A printed nylon battery bay stands on the deck of a survey drone, and its front wall has to be tied down on each side. That is this part's job; 240 a year.

On each side the wall offers a flat pad, 10 mm wide and 48 high, with M3 inserts 14 and 41 above the deck. An M3 screw comes up through the deck, which is 2 thick, 3 mm in front of the pad's face and on its centre line. The screw is 8 long.

In a hard landing, its two batteries can push the wall forward with 27 N, half of it on each side, 23 mm above the deck. Assume that this part takes its share alone. Every gram counts.

What matters here is the foot. 13.5 N at 23 mm tips the strap about its front edge, and the deck screw has a lever of only 3 mm, so it is pulled with 13.5 x 23 / 3 = 104 N. I don't want that in a thread near the edge of printed nylon. An M3 thread 7.5 mm deep in 6061 carries it easily, and it takes all 6 mm of screw that pass the deck.

The strap is a milled bar, 10 x 6 x 47 mm: as wide as the pad, and thick enough to centre the foot screw. Two 3.4 mm cross holes match the inserts at 14 and 41 mm, so the pull spreads over two screws and the whole face. The foot's tap hole ends at 9 mm, below the lower cross hole. Between the two screws I mill a pocket 4.5 mm deep into the back. It leaves a 1.5 mm skin in front and saves weight where little load runs.

The part in CadQuery (millimetres):

```python
"""Bay strap."""

import cadquery as cq

CLEAR = {2: 2.4, 2.5: 2.9, 3: 3.4, 4: 4.5}  # clearance holes
PITCH = {2: 0.4, 2.5: 0.45, 3: 0.5, 4: 0.7}
STRAP = (10, 6, 47)
STRAP_SCREWS = (14, 41)
STRAP_POCKET = 4.5
STRAP_THREAD = 7.5


def blind_tap(d, depth):
    """Thread of that depth, in a tap hole that runs three pitches further."""
    return (
        cq.Workplane("XY")
        .circle(d / 2)
        .extrude(depth)
        .union(cq.Workplane("XY").circle((d - PITCH[d]) / 2).extrude(depth + 3 * PITCH[d]))
    )


def across_y(y):
    """The x-z plane at y; what is extruded from it runs toward -y."""
    return cq.Workplane("XZ", origin=(0, y, 0))


screws = (
    across_y(STRAP[1] / 2)
    .pushPoints([(0, z) for z in STRAP_SCREWS])
    .circle(CLEAR[3] / 2)
    .extrude(STRAP[1])
)

pocket = (
    across_y(STRAP[1] / 2)
    .center(0, (19 + 36) / 2)
    .rect(2 * 2.6, 36 - 19)
    .extrude(STRAP_POCKET)
    .edges("|Y")
    .fillet(2.5)
)

result = (
    cq.Workplane("XY")
    .box(*STRAP, centered=(True, True, False))
    .cut(screws)
    .cut(pocket)
    .cut(blind_tap(3, STRAP_THREAD))
)
```
